Needed 30,000 times a year: the upright band behind a robotic mower's light strip, which holds the glued strip and its LED tape and closes the gap between the chassis's flat top and the body panel above, outdoors and against a 50 N push by hand. From a datum midway between the two rear screw holes, on the chassis's top, the holes (for 3.9 mm screws from below) lie 148 mm to either side, and 101 mm ahead by 62 mm to either side. The strip's back follows straight sides 159.5 mm from the middle, corners of 117.5 mm radius and a nose of 267.5 mm radius whose tip is 130 mm ahead, while the panel's lower edge is 12.8 mm up at 22 mm ahead and 19.5 mm up at 107 mm ahead; behind the first of these it curves down outside the band.

The strip's curve fixes the outer face, so the band is a 3 mm wall bent along it, moulded in ASA in one piece. A strip bent from sheet would spring and pull at the glue. The wall starts at the chassis's top and rises from 11 mm at the rear ends to just under 20 mm at the nose, staying up to 1 mm below the panel's edge, save at the rear ends, where that edge curves down outside it.

A 50 N push at the top, spread over 60 mm of wall, would give 50 × 19 / 90 mm³ = 11 MPa at a foot held all along. Four tabs, 2.4 mm thick, reach inward to the screw holes, and each carries a boss 12 mm high, so the screws go in from below and nothing shows outside. The foot is held only at these tabs, so a push right over a front one, 26 mm wide, bends it by up to 50 × 19 / 25 mm³ = 38 MPa. ASA yields at about 45 MPa at room temperature, but at only about 30 MPa at 60 °C, which a black mower can reach in the sun, so the tab as drawn misses the need. The tabs must be 3 mm thick, like the wall: 50 × 19 / 39 mm³ = 24 MPa. Both faces of the wall lean by 0.75°, and the whole foot is flat, so the mould parts there and needs no slides.

The model, in build123d:

```python
"""Nose band. x forward from the mower's rear axle, y to the left, z up from the lawn; the brief's datum is at (283, 0, 129)."""

import math
from build123d import *

SKIN = 3  # wall of the outer panels
WALL = 3.5  # wall of the chassis mouldings
DRAFT = 1.5
FAR = 260  # beyond every panel, across the mower
BOSS_D = 8.6
PILOT_D = 3.2
SIDES = (1, -1)  # left, right
NOSE = [(456, 0, 300), (404, 192, 150), (100, 192, 0)]
NOSE_X = 400
BAND_SET, BAND_END = -32.5, 262
BAND_SIDE = [(BAND_END, 120, 0), (470, 120, 0), (470, 150.6, 0), (390, 147.8, 0), (305, 140.8, 0), (BAND_END + 1, 140, 0)]
BAND_SCREWS = [(384, 62), (283, 148)]
APRON_Z = 125.5


def tan(degrees):
    return math.tan(math.radians(degrees))


def pairs(spots):
    """Each spot on the left, then its twin on the right."""
    return [(x, side * y, *rest) for x, y, *rest in spots for side in SIDES if y or side > 0]


def both(half):
    """A whole outline from its left half, which runs from front to rear."""
    return [*half, *((x, -y, r) for x, y, r in reversed(half) if y)]


def box(x0, x1, y0, y1, r=0):
    return [(x0, y0, r), (x1, y0, r), (x1, y1, r), (x0, y1, r)]


def shifted(corners, off, closed=True):
    """Corners (x, y, radius), counter-clockwise, moved outward by off."""
    out, points = [], [Vector(c[0], c[1]) for c in corners]
    for k, (p, corner) in enumerate(zip(points, corners)):
        a, b = (p - points[k - 1]).normalized(), (points[(k + 1) % len(points)] - p).normalized()
        if not closed:
            a, b = (b if k == 0 else a), (a if k == len(points) - 1 else b)
        q = p + Vector(a.Y + b.Y, -a.X - b.X) * (off / (1 + a.dot(b)))
        out.append((q.X, q.Y, corner[2] and max(corner[2] + off * math.copysign(1, a.cross(b).Z), 0.3)))
    return out


def outline(corners, off=0):
    """A closed wire of lines and corner arcs."""
    corners = shifted(corners, off)
    points, turns = [Vector(x, y) for x, y, _ in corners], []
    for k, (p, (_, _, r)) in enumerate(zip(points, corners)):
        a, b = (points[k - 1] - p).normalized(), (points[(k + 1) % len(points)] - p).normalized()
        half = math.acos(a.dot(b)) / 2
        turns.append((p + a * (r / math.tan(half)), p + (a + b).normalized() * (r / math.sin(half) - r), p + b * (r / math.tan(half))) if r else (p,))
    edges = []
    for turn, following in zip(turns, turns[1:] + turns[:1]):
        edges += [Edge.make_three_point_arc(*turn)] if len(turn) > 1 else []
        edges.append(Edge.make_line(turn[-1], following[0]))
    return Wire(edges)


def stack(corners, *levels):
    """A solid through one outline at several levels (z, outward offset, and a rake about the nose if it has one)."""
    return Solid.make_loft([Pos(NOSE_X, 0, z) * Rot(0, -sum(rake), 0) * Pos(-NOSE_X, 0) * outline(corners, off) for z, off, *rake in levels], ruled=True)


def drafted(corners, z0, z1, off=0, draft=DRAFT):
    """The outline holds at z0, and narrows toward z1."""
    return stack(corners, (z0, off), (z1, off - abs(z1 - z0) * tan(draft)))


def across(corners, y0=-FAR, y1=FAR, off=0):
    """A side outline (x, z), run across the mower."""
    return Solid.extrude(Pos(0, y0) * (Plane.XZ * Face(outline(corners, off))), (0, y1 - y0, 0))


def pin(x, y, d, z0, z1, draft=0.75):
    """A boss or a cored hole: d across at z0, narrowing toward z1."""
    at, high = Plane((x, y, z0), x_dir=(1, 0, 0), z_dir=(0, 0, z1 - z0)), abs(z1 - z0)
    return Solid.make_cone(d / 2, d / 2 - high * tan(draft), high, at) if draft else Solid.make_cylinder(d / 2, high, at)


def oblong(length, width, r, x=0, y=0):
    return box(x - length / 2, x + length / 2, y - width / 2, y + width / 2, r)


def hoop(corners, middle, t, root, crest):
    """A wall that follows an outline at the offset middle: t thick at its root, drafted on both faces."""
    thin = abs(crest - root) * tan(0.75)
    past = math.copysign(0.01, crest - root)
    return stack(corners, (root, middle + t / 2), (crest, middle + t / 2 - thin)) - stack(corners, (root - past, middle - t / 2), (crest + past, middle - t / 2 + thin))


foot = APRON_Z + WALL
with BuildPart() as band:
    add(hoop(both(NOSE), BAND_SET - SKIN / 2, SKIN, foot, 152))
    add(across(BAND_SIDE), mode=Mode.INTERSECT)
    add([drafted(oblong(26 + 6 * (x > 300), 26, 5, x + 11 * (x > 300), y + math.copysign(7, y) * (x < 300)), foot, foot + 2.4) & drafted(both(NOSE), 120, 140, BAND_SET - 1) for x, y in pairs(BAND_SCREWS)])
    add([pin(x, y, BOSS_D, foot + 12, foot + 1, -1) for x, y in pairs(BAND_SCREWS)])
    add([pin(x, y, PILOT_D - 0.1, foot, foot + 13, -0.55) for x, y in pairs(BAND_SCREWS)], mode=Mode.SUBTRACT)

result = band.part
```
